The lower body shell of a cargo drone is a thin oval tub, 3 mm thick at its rim and floppy there. We want something inside the rim that holds the oval true and gives the sealing gasket more to lie on than the shell's bare edge.

From the oval's centre, the rim's inner edge is 422 mm out to the sides and 817 mm to nose and tail. The wall leans inward below it, by 35 mm in 330 mm at the sides. The gasket covers from 413 to 424.5 mm at the sides, in one plane with the rim's top.

Twelve brackets spread round the rim, each bonded to the shell's wall as well, hook underneath and push up with as much as 200 N each. Batteries are lifted out through the middle, so keep well outside 350 mm at the sides. The shell is ABS. One per aircraft, 20 a year.

A flat oval ring, bonded in level with the rim, does both jobs: it is stiff in its own plane, where the tub is weak, and its top carries the gasket.

It is routed from 3 mm ABS sheet, the shell's own plastic, so the two bond well and grow alike in the heat. Cut in one piece it has no joint where the oval could kink or the gasket leak.

The outside measures 421.6 by 816.2 mm from the centre. That is the wall's size at the ring's lower face, less 0.1 mm for glue; any bigger and the leaning wall would keep the ring from sinking level. The ring is 16 mm wide. The gasket rests on its outer 8.6 mm, and the rest gives the brackets an underside to hook on. There are no holes through which water could get past the gasket.

CAD program (CadQuery, mm):

```python
"""Rim flange."""

import cadquery as cq

BODY_A, BODY_B = 425, 820  # half width and half length at the shoulder
BELLY_A = 390
BELLY_H = 330
BELLY_WALL = 3
FLANGE_W, FLANGE_T = 16, 3
BOND = 0.2


def make_rim_flange():
    """Bonded inside the belly's rim: it holds the oval true and gives the gasket its seat."""
    side = BODY_A - BELLY_WALL - (BODY_A - BELLY_A) / BELLY_H * FLANGE_T - BOND / 2
    end = side * (BODY_B - BELLY_WALL) / (BODY_A - BELLY_WALL)
    return (
        cq.Workplane("XY")
        .ellipse(side, end)
        .moveTo(0, 0)
        .ellipse(side - FLANGE_W, end - FLANGE_W)
        .extrude(FLANGE_T)
    )


result = make_rim_flange()
```
